A robot's hip rolls on a servo at the back and a ball bearing in front. This part is the front stub axle. The datum is the front face of the hip's sheet bracket, on the roll axis.

- Bracket: 3 mm thick, with four holes for M3 × 10 screws on a 16 mm circle, entered from behind.
- Bearing: 12 × 21 × 5 mm, with a 23 mm flange on the side toward the bracket. Its inner ring is 14.9 mm across at the face and starts 8.5 mm from the datum. The outer ring stands still.
- A cap in front presses on the inner ring and is held by an M5 screw, which reaches 10 mm back from the bearing's front face.
- Load: up to 500 N across the axis.
- Ten a year.

A flange for the bracket, a shoulder for the bearing and a journal through it make a round, stepped part, so it is turned from 6061-T6. The screw holes are drilled and tapped in a jig.

The flange is 22 mm across and 7.5 mm thick, enough for the 7 mm of M3 screw that comes through the bracket. A 1 mm step of 14.4 mm diameter follows. It touches only the inner ring and keeps the flange clear of the outer one. The screw holes run on through and nick its rim 0.7 mm deep in four places; these are deburred so that the ring sits flat.

The journal is 12 mm across and 4.9 mm long, 0.1 mm shorter than the bearing is wide. The cap therefore clamps the ring against the shoulder before it can touch the axle. The M5 thread runs through the middle.

At the journal's root, 500 N acts on a lever of 2.5 mm. That is 1.25 N m on 164 mm³, or about 8 MPa, so aluminium is ample.

CAD program (CadQuery, mm):

```python
"""Roll axle."""

import cadquery as cq

MEDIUM_CIRCLE = 16
B6801_BORE, B6801_WIDTH = 12, 5  # ISO 15 sizes
YOKE_GAP = 76
CRADLE_Y = 28.5  # front face of the bracket, from the hip's pitch axis

shoulder, r = YOKE_GAP / 2 - 1 - CRADLE_Y, B6801_BORE / 2
top = shoulder + B6801_WIDTH - 0.1

horn_holes = (
    cq.Workplane("XY")
    .polarArray(MEDIUM_CIRCLE / 2, 45, 360, 4)
    .circle(3 / 2)
    .extrude(top)
)

part = (
    cq.Workplane("XZ")
    .polyline([
        (2.5, 0), (10.7, 0), (11, 0.3), (11, shoulder - 1), (7.2, shoulder - 1), (7.2, shoulder),
        (r, shoulder), (r, top - 0.4), (r - 0.4, top), (2.5, top),
    ])
    .close()
    .revolve(360, (0, 0, 0), (0, 1, 0))
    .cut(horn_holes)
)

result = part
```
